The frame is the middle of a folding quadcopter. In mm: x right, y forward, z up from the floor, origin amid the rotors.
- Arms: four fold axes at (±44.2, ±56.9); hub bore 7.0, narrowing to 6.85 at the top, z 23.7 to 31.6, on a 0.5 shim; swing 125°, from 35° off crosswise to lengthwise, stopped at both ends.
- Loads, 45.5 out on each arm: 0.9 N lift, 10 N knock.
- Axis caps, underside z 31.7: 4 mm dowels on the axis and 21.5 inboard; axis screws from below.
- Detent springs, z 23.8 to 31.6: 3.1 holes 16.5 and 26 inboard, 5.6 aside, away from the swing.
- Top shell: rim z 33.5; bosses (±18, 58) to z 31, (±22, −27) to z 35.
- Circuit board: 38 × 60, 0.8 thick, centred on the origin, underside z 30; grommets (±13.2, ±26.2), foot z 28.9.
- Lower shell, z 22: screws (±20.9, 27), (±20.9, −36).
- Camera bracket: screws (±7.4, 53.4).
- Contact block: 1.2 holes (±5.3, 16.1), top z 16.7.
- Arm wires: five to each arm, up to 0.8 thick, stacked from z 24.9 to 28.3; held 21.5 inboard, 5 aside, toward the swing.
- 50,000 yearly.

So many fixed points in one piece call for a moulding. I use ABS, which takes self-tapping screws well, with a 1.2 mm deck and 1 mm walls.

A 10 N knock 45.5 mm out puts 455 N mm on a hinge. The hinge post is about 6.8 mm thick and hollow, so the cap's dowel enters from above and the screw from below. A second socket stands 21.5 mm inboard. From there a 2.2 mm rib runs into the body and a 1.3 mm one crosses it, so the cap ties the post's top to a beam.

The ends of each shoulder's wall are the arm's stops, with a buttress behind each. The gap between them widens upward by 3° a side, so the two mould halves can shut it off without a slide.

Two pegs hold each spring, and a rib backs its tail. Two more pegs hang below the deck for the contact block.

The posts under the top shell's rear bosses, at (±22, −27), would stand only 0.04 mm from the edges of a plain circuit board, and touch it as it floats on its grommets. I don't make them slimmer, as they have just 1 mm of wall round the wells for the screws' heads. Instead I ask the board's designer for a notch in each long edge, 0.5 mm deep, from y −25 to −29; that opens the gap to 0.5 mm.

The model, in CadQuery:

```python
"""Frame."""

import math
import cadquery as cq

SMOOTH = -1
WALL = 1.0
SKIN = 1.2  # the wall of the top shell, and of wide floors
DRAFT = math.tan(math.radians(1))
SLIGHT = math.tan(math.radians(0.6))  # draft of posts, ribs and bores
SHUT_OFF = math.tan(math.radians(3))  # lean of the openings that the two halves of a mould close between them
BELLY_Z = 5.6
DECK_Z = 22  # the frame's underside
FLOOR_Z = DECK_Z + SKIN
COVER_Z = 31.7
RIM_Z = 33.5
PILOT_D = 1.3
CLEAR_D = 1.9
BOSS_D = 3.6
HEAD_ROOM_D = 3.8
SEAT = 1.2  # plastic under a screw's head
ENTRY = 0.3  # lead-in of moulded pegs and bores
MOTOR_X, MOTOR_Y = 81.5, 83
ARM_L, SWEEP, FOLD = 45.5, 35, 125
HINGE_X, HINGE_Y = MOTOR_X - ARM_L * math.cos(math.radians(SWEEP)), MOTOR_Y - ARM_L * math.sin(math.radians(SWEEP))
CORNERS = {"front left": ("A", 180 - SWEEP, 19, (56, 253)), "front right": ("B", SWEEP, 76, (144, 330)),
           "rear left": ("B", 180 + SWEEP, 89, (200, 33)), "rear right": ("A", -SWEEP, 94, (163, 35))}
RIM = [(0, 72, SMOOTH), (7, 71.3, SMOOTH), (12.7, 69.2, SMOOTH), (18, 65.3, SMOOTH), (25.6, 58.6, 1.8), (26.3, 48, SMOOTH), (26.6, 35, SMOOTH), (26.3, 24.7), (24.4, 18.3),
       (25.1, 3, SMOOTH), (26.6, -13, SMOOTH), (27.9, -27, SMOOTH), (27.5, -42, SMOOTH), (26, -56.3, 1.8), (13, -61, SMOOTH), (0, -62.3, SMOOTH)]
SHELL_SCREWS = [(18, 58, 31, 37.2), (22, -27, 35, 41.4)]  # x, y, foot of the boss, end of its hole
SHOULDER_R = 8.9
SHOULDER_TAPER = 0.04
POST_D = 6.8
HUB_D = 10.4
SHIM_T = 0.5
HINGE_SEAT_Z = 25.8
BUTTRESSES = [[(1.1, 5.6), (3.5, 6.1), (3.5, 7.7), (1.1, 8.4)], [(-14, -7.2), (-14, -9), (-18.2, -9.2), (-17.8, -7.2)]]  # behind the two stops
DOWEL_D, ANCHOR_X, ANCHOR_D = 4, -21.5, 6.2  # the cover's two dowels make it the shoulder's top flange
SPAR_END_X, SPAR_T, SPAR_TOP_Z, DUCT_L = -27, 2.2, COVER_Z - 0.4, 9
SOLE_Z, SOLE_END_X = DECK_Z - 0.8, 22.8  # a shoulder's floor is thicker than the deck
SLIT_Y = -5
SLIT_W = 1.1
SLIT_Z = (24.8, 28.6)
SPRING_PEGS, PEG_D, EYE_R = [(-16.5, 5.6), (-26, 5.6)], 3.1, 2.5
SPRING_H = 7.8
SPRING_Z = 27.7
ARM_Z = FLOOR_Z + SHIM_T + WALL
ARM_HALF = 8.1
ARM_TAPER = 0.036
ARM_START = 3.2
FRAME_LEVELS = [(DECK_Z, 2.6), (DECK_Z + 2.2, 0.8), (RIM_Z, 0)]  # height, and how far inside the rim
BUMPER = 0.6  # the frame stands out so far at the nose's corners and the tail
BOARD_Z = 30
BOARD_HOLE = (13.2, 26.2)
GROMMET_FLANGE = (5, 1.1)
DECK_WINDOWS = [(9, 19, 3, 0, 54), (26, 5.4, 2, 0, 46.3), (20, 21, 3, 0, 29), (32, 33, 4, 0, -4.5), (20, 14, 3, 0, -30.5), (31, 12, 4, 0, -50)]
BELLY_SCREWS = [(20.9, 27), (20.9, -36)]
BULKHEAD_Y = 13.3
BRACKET_SCREW = (7.4, 53.4)
PACK_Z = BELLY_Z + WALL + 0.1
PACK_TOP_Z = DECK_Z - 0.3
PACK_SPLIT_Z = (PACK_Z + PACK_TOP_Z) / 2
BLOCK = (13, 3.6, 5)
BLOCK_PEG, BLOCK_PEG_D = (5.3, BULKHEAD_Y + 2.8), 1.2


def both(half):
    """A whole outline from its right half."""
    return list(half) + [(-p[0], *p[1:]) for p in reversed(half) if p[0]]


def oblong(width, length, radius=0, x=0, y=0):
    return [(x + i * width / 2, y + j * length / 2, radius) for i, j in ((1, 1), (1, -1), (-1, -1), (-1, 1))]


def pair(x, y):
    return [(x, y), (-x, y)]


def polar(radius, angle):
    return radius * math.cos(math.radians(angle)), radius * math.sin(math.radians(angle))


def group(shapes):
    """Several shapes on one workplane, to be joined or cut together."""
    return cq.Workplane().newObject(shapes)


def outline(corners, inset=0.0):
    """The closed wire through the corners, with every side moved in by inset."""
    kinds = [c[2] if len(c) > 2 else 0 for c in corners]
    first = next(k for k, kind in enumerate(kinds) if kind != SMOOTH)
    kinds, spots = kinds[first:] + kinds[:first], [cq.Vector(*c[:2]) for c in corners[first:] + corners[:first]]
    sense = math.copysign(1, sum(a.cross(b).z for a, b in zip(spots, spots[1:] + spots[:1])))
    runs = []
    for a, b, c, kind in zip(spots[-1:] + spots[:-1], spots, spots[1:] + spots[:1], kinds):
        come, go = (b - a).normalized(), (c - b).normalized()
        across = cq.Vector(0, 0, sense).cross(come + go) * (1 / (1 + come.dot(go)))
        spot, bend = b + across * inset, math.copysign(1, come.cross(go).z * sense)
        if kind == SMOOTH:
            runs[-1].append(spot)
        elif kind == 0:
            runs += [[spot]] if not runs else [runs.pop() + [spot], [spot]]
        else:
            radius = max(kind - bend * inset, 0.2)
            leg = radius * math.sqrt(across.Length ** 2 - 1)
            arc = (spot - come * leg, spot + across.normalized() * (bend * radius * (across.Length - 1)), spot + go * leg)
            runs += ([] if not runs else [runs.pop() + [arc[0]]]) + [arc, [arc[2]]]
    runs[-1].append(runs[0][0])
    return cq.Wire.assembleEdges(
        [cq.Edge.makeThreePointArc(*r) if isinstance(r, tuple) else cq.Edge.makeLine(*r) if len(r) == 2 else cq.Edge.makeSpline(r) for r in runs])


def prism(corners, *levels):
    """An outline carried up through levels of (height, inset)."""
    return cq.Solid.makeLoft([outline(corners, inset).moved(cq.Location((0, 0, z))) for z, inset in levels], True)


def drafted(corners, root_z, tip_z, draft=DRAFT):
    """An outline that narrows from root_z to tip_z."""
    return prism(corners, *sorted([(root_z, 0), (tip_z, abs(tip_z - root_z) * draft)]))


def post(x, y, root_z, tip_z, d, draft=SLIGHT):
    """A round boss or core pin, d across at its tip and wider toward its root."""
    height = abs(tip_z - root_z)
    seat = cq.Vector(x, y, root_z), cq.Vector(0, 0, tip_z - root_z)
    return cq.Solid.makeCone(d / 2 + height * draft, d / 2, height, *seat) if draft else cq.Solid.makeCylinder(d / 2, height, *seat)


def peg(x, y, root_z, tip_z, d):
    """A post with a lead-in at its tip."""
    start = tip_z - math.copysign(ENTRY, tip_z - root_z)
    return post(x, y, root_z, start, d).fuse(post(x, y, start, tip_z, d - 2 * ENTRY, 1))


def hole(x, y, z0, z1, d):
    return post(x, y, z0, z1, d, 0)


def sides(shape):
    return group([shape, shape.mirror("YZ")])


def shoulder_plan(inner_x):
    """A shoulder's outline, from its round end to the line that lies inner_x from the body's middle."""
    cos, sin = polar(1, SWEEP)
    ends = [((inner_x - HINGE_X + side * SHOULDER_R * sin) / (cos + side * SHOULDER_TAPER * sin), side) for side in (-1, 1)]
    half = lambda x: SHOULDER_R - SHOULDER_TAPER * x
    return [(SHOULDER_R, side * half(SHOULDER_R), SHOULDER_R - 0.1) for side in (1, -1)] + [(x, side * half(x)) for x, side in ends]


def hinge(corner):
    heading = CORNERS[corner][1]
    cos, sin = polar(1, heading)
    return cq.Location((math.copysign(HINGE_X, cos), math.copysign(HINGE_Y, sin), 0), (0, 0, 1), heading)


def at_hinges(shape):
    return group([(shape if hand == "B" else shape.mirror("XZ")).moved(hinge(corner)) for corner, (hand, *_) in CORNERS.items()])


def arm_half(x):
    return ARM_HALF - ARM_TAPER * x


def tub(inset):
    """The frame's middle as a solid; with an inset, the room inside it."""
    plan = both([(x + BUMPER * (60 < y < 68), y + BUMPER * ((60 < y < 68) - (y < -55)), *kind) for x, y, *kind in RIM])
    (z0, a), (z1, b), (z2, c) = FRAME_LEVELS
    return prism(plan, (z0 + SKIN * inset, a + 0.4 * inset), (z1 + 0.4 * inset, b + inset), (z2, c + inset))


def shoulder(inset):
    return prism(shoulder_plan(22 - 4 * inset), (DECK_Z + SKIN * inset, 0.2 + inset), (COVER_Z, inset))


def cover_notch():
    return prism(shoulder_plan(20), (COVER_Z, -0.1), (RIM_Z, -0.2))


def arm_gap():
    """What an arm sweeps out of its shoulder's wall; the two ends of the wall are its stops, which meet the arm at its lower edge."""
    cos, sin = polar(1, -FOLD)
    folded = lambda x, y: (x * cos - y * sin, x * sin + y * cos)
    corners = [(ARM_START, 4), (ARM_START, 14), (14, 14), (14, -24), folded(22, -arm_half(22)), folded(0, -arm_half(0))]
    return prism(corners, *((z, (ARM_Z - WALL - z) * SHUT_OFF) for z in (FLOOR_Z, RIM_Z)))


def rib(corners):
    return drafted(corners, FLOOR_Z, SPAR_TOP_Z, SLIGHT)


def spar():
    """The front spar's right half: from a cover's anchor into the body and across it, with a branch that makes a duct for the wires"""
    knee_x, knee_y, _ = (hinge("front right") * cq.Location((SPAR_END_X, 0, 0))).toTuple()[0]
    start = ANCHOR_X - ANCHOR_D / 2 + 0.6
    return [rib(oblong(start - SPAR_END_X, SPAR_T, 0, (start + SPAR_END_X) / 2)).moved(hinge("front right")),
            rib(oblong(knee_x + 1, SKIN + 0.1, 0, (knee_x - 1) / 2, knee_y)),
            rib(oblong(SKIN + 0.1, DUCT_L, 0, knee_x, knee_y - DUCT_L / 2)), post(knee_x, knee_y, FLOOR_Z, SPAR_TOP_Z, SPAR_T + 0.2)]


def well_seats():
    """Where the heads of the screws that go in from below the frame bear."""
    return [(*spot, foot - SEAT) for x, y, foot, end in SHELL_SCREWS for spot in pair(x, y)] + [(*hinge(corner).toTuple()[0][:2], HINGE_SEAT_Z) for corner in CORNERS]


def screw_wells():
    return group([post(x, y, SOLE_Z, z, HEAD_ROOM_D) for x, y, z in well_seats()])


def board_holes():
    return pair(*BOARD_HOLE) + pair(BOARD_HOLE[0], -BOARD_HOLE[1])


# fittings of one shoulder
fittings = (
    cq.Workplane(obj=peg(0, 0, FLOOR_Z, COVER_Z, POST_D - 0.15))
    .union(group([drafted(buttress, FLOOR_Z, SPAR_TOP_Z) for buttress in BUTTRESSES]))
    .cut(arm_gap().cut(hole(0, 0, FLOOR_Z, COVER_Z, HUB_D)))
)
for spot, top in zip(SPRING_PEGS, (SPRING_Z + 0.6, SPRING_Z + 2.6)):
    fittings = (
        fittings
        .union(post(*spot, FLOOR_Z, SPRING_Z - SPRING_H / 2, PEG_D + 1.2))
        .union(peg(*spot, SPRING_Z - SPRING_H / 2, top, PEG_D - 0.13))
    )
fittings = (
    fittings
    .union(rib(oblong(SKIN + 0.1, SPRING_PEGS[1][1] - EYE_R, 0, SPRING_PEGS[1][0], (SPRING_PEGS[1][1] - EYE_R) / 2)))  # backs the spring's tail
    .union(group([post(ANCHOR_X, 0, FLOOR_Z, COVER_Z, ANCHOR_D), drafted(oblong(SKIN, 6.8, 0, ANCHOR_X, SLIT_Y - 0.8), FLOOR_Z, SLIT_Z[1], SLIGHT)]))
    .cut(drafted(oblong(3, SLIT_W + 0.1, 0, ANCHOR_X, SLIT_Y), COVER_Z, SLIT_Z[0], SLIGHT))
)

frame = (
    cq.Workplane(obj=tub(0))
    .union(at_hinges(shoulder(0)).add(at_hinges(prism(shoulder_plan(SOLE_END_X), (SOLE_Z, 1.4), (DECK_Z, 0.6)))))
    .cut(group([tub(WALL)]).add(at_hinges(shoulder(WALL))).add(at_hinges(arm_gap())))
    .cut(at_hinges(cover_notch()))
    .union(at_hinges(fittings.val()))
)
for piece in spar():
    frame = frame.union(sides(piece).add(sides(piece.mirror("XZ"))))
frame = (
    frame
    .cut(at_hinges(post(0, 0, COVER_Z, HINGE_SEAT_Z + SEAT, DOWEL_D + 0.1)))
    .cut(at_hinges(post(ANCHOR_X, 0, COVER_Z, FLOOR_Z, DOWEL_D + 0.02)))
)
for x, y, foot, end in SHELL_SCREWS:
    frame = (
        frame
        .union(sides(post(x, y, FLOOR_Z, foot + 0.8, HEAD_ROOM_D + 2)))  # the circuit board needs a notch beside each of the rear two
        .cut(sides(post(x, y, foot + 0.8, foot, BOSS_D + 0.2)))
    )
frame = frame.cut(screw_wells()).cut(group([hole(x, y, DECK_Z, z + SEAT, CLEAR_D) for x, y, z in well_seats()]))
for spot in board_holes():
    frame = (
        frame
        .union(post(*spot, FLOOR_Z, BOARD_Z - GROMMET_FLANGE[1], 4.2, DRAFT))
        .cut(post(*spot, BOARD_Z, FLOOR_Z, PILOT_D - 0.1, DRAFT))
    )
for screw in (BRACKET_SCREW, *BELLY_SCREWS):
    frame = (
        frame
        .union(sides(post(*screw, FLOOR_Z, DECK_Z + 6.6, BOSS_D)))
        .cut(sides(hole(*screw, DECK_Z, DECK_Z + 5.6, PILOT_D)))
    )
frame = frame.cut(group([prism(oblong(*window), (DECK_Z, 0), (FLOOR_Z, 0)) for window in DECK_WINDOWS]))
block_top = PACK_SPLIT_Z + BLOCK[2] / 2
frame = frame.union(
    sides(post(*BLOCK_PEG, DECK_Z, block_top, 2.2)).add(sides(peg(*BLOCK_PEG, block_top, block_top - 2.5, BLOCK_PEG_D - 0.05)))
)  # they carry the contact block

result = frame
```
